We need the threaded parts that hold the guide rails of a linear axis to its aluminium beam. Each rail has 70 holes of 4.5 mm at 60 mm pitch. The first is 22 mm from one beam end, the last 11 mm from the other. Under the rail runs a T-slot: 5 mm opening, lips 2.5 mm thick, then a room 10.5 mm wide and 5 mm deep. The M4 x 16 screws reach 3.8 mm below the lips' underside and are tightened to 3 N·m. Seven parts share each rail, fourteen an axis, so 7,000 a year. They must follow the rail's real hole positions, which drift against the beam with tolerance and warmth. A loaded carriage lifts the rail with 1,190 N. Dry indoor hall.

Seventy holes over seven strips makes ten each, a run of 540 mm. Steel keeps pace with the steel rail as it warms, and the 0.5 mm of room round each screw then has to cover only the error within ten holes.

The strip is bright C45 flat, 9.5 x 4 mm, sawn to 556 mm, drilled and tapped in one jig, and blackened. It has 0.5 mm of side room each way and 1 mm in depth, so it slides freely. Its 8 mm ends stay 3 mm inside the beam and leave 44 mm between strips.

3 N·m gives about 3,750 N of preload, well over the 1,190 N lift. A 90° countersink leads each screw in and leaves 3.55 mm of thread: 3,750 / (π × 4 × 3.55 × 0.75) = 112 MPa in shear, which C45 carries easily.

The part in CadQuery (millimetres):

```python
"""Nut strip. Its top, at z = 0, bears under the slot's lips; the countersinks lead the rail screws in."""

import cadquery as cq

CLEAR = {2: 2.4, 4: 4.5, 5: 5.5, 6: 6.6}  # clearance holes, ISO 273
RAIL_PITCH = 60
STRIP_W, STRIP_T, STRIP_HOLES, STRIP_END = 9.5, 4, 10, 8  # short M4 nut strips, each free to follow the rail's holes along the slot
STRIP_SPAN = (STRIP_HOLES - 1) * RAIL_PITCH
STRIP_L = STRIP_SPAN + 2 * STRIP_END
STRIP_SPOTS = [(0, k * RAIL_PITCH - STRIP_SPAN / 2) for k in range(STRIP_HOLES)]

strip = (
    cq.Workplane("XY")
    .box(STRIP_W, STRIP_L, STRIP_T, centered=(True, True, False))
    .translate((0, 0, -STRIP_T))
    .faces(">Z")
    .workplane(origin=(0, 0, 0))
    .pushPoints(STRIP_SPOTS)
    .cskHole(4, CLEAR[4], 90)
)

result = strip
```
